Several joints of a robot are centred by a spigot or a round dowel. A second dowel must stop them from turning, without fighting over the distance between the two.

- Both pieces have 8 H7 holes (8.000 to 8.015 mm). The dowel stays in one piece and slips out of the other by hand.
- The holes it stays in are at least 10 mm deep. Some are in aluminium, which runs up to 40 °C warmer than at assembly, and it must not work loose.
- The distance from the centring feature may be off by 0.03 mm either way.
- Across that line, play must stay within a few hundredths.
- Joints are taken apart for service, so the working faces must not wear or burr.
- 350 a year, seven to a robot.

One end must hold and the other must slip, so the dowel has two halves of different diameter, each 8 mm long. The shank is 8.025 mm, ground to within 0.003 mm either way, and tapers to the head's diameter over its last millimetre. In the widest hole the thinnest shank is still 0.007 mm oversize, and 40 °C opens aluminium round steel by only 8 × 11 × 10⁻⁶ × 40 = 0.0035 mm. The full spread of r6 would go down to 8.019 mm, and leave only 0.0005 mm when warm.

The head is ground to between 7.97 and 7.98 mm, which slips into its hole with 0.02 to 0.045 mm of play. Four milled flats, a rhombus with diagonals of 6 and 13 mm, leave two lands about 2.5 mm wide. Those lands stop rotation. Toward the centring feature even the thickest head can shift by 0.03 mm either way, where a full round one would allow 0.01 mm. The usual f7 won't do here: it lets the head grow to 7.987 mm, which could shift by only 0.02 mm.

It is turned from 16MnCr5, milled, case-hardened and ground on shank and lands. The hard skin resists burrs, and the core stays tough for pressing in. Chamfers of 0.8 mm lead both ends into their holes.

The part in FreeCAD (millimetres):

```python
"""Diamond dowel. A round shank, and a head that touches its hole only on two lands, across y."""

import FreeCAD as App
import Part
from FreeCAD import Vector

DOWEL_D = 8
DOWEL_LENGTH = 16
DIAMOND = (6, 13)  # the diagonals of the flats on a diamond dowel's head
DIAMOND_SHANK, DIAMOND_HEAD = DOWEL_D + 0.025, DOWEL_D - 0.02  # the shank within 0.003 either way, which stays tight in H7 in warm aluminium; the head, over its two lands, up to 0.01 under this size and never over


def diamond_dowel_section():
    """The section of the turned piece; the slight step is a taper, and the outer corners are broken."""
    shank, head, edge = DIAMOND_SHANK / 2, DIAMOND_HEAD / 2, DOWEL_D / 10
    points = [
        (0, 0),
        (shank - edge, 0),
        (shank, edge),
        (shank, DOWEL_LENGTH / 2 - 1),
        (head, DOWEL_LENGTH / 2),
        (head, DOWEL_LENGTH - edge),
        (head - edge, DOWEL_LENGTH),
        (0, DOWEL_LENGTH),
        (0, 0),
    ]
    return Part.Face(Part.makePolygon([Vector(r, 0, z) for r, z in points]))


def diamond_flats():
    x, y = (across / 2 for across in DIAMOND)
    z = DOWEL_LENGTH / 2
    points = [(x, 0), (0, y), (-x, 0), (0, -y), (x, 0)]
    return Part.Face(Part.makePolygon([Vector(px, py, z) for px, py in points]))


dowel = diamond_dowel_section().revolve(Vector(0, 0, 0), Vector(0, 0, 1), 360)
waste = Part.makeCylinder(DOWEL_D, DOWEL_LENGTH / 2, Vector(0, 0, DOWEL_LENGTH / 2))
waste = waste.cut(diamond_flats().extrude(Vector(0, 0, DOWEL_LENGTH / 2)))

result = dowel.cut(waste)
Part.show(result)
```
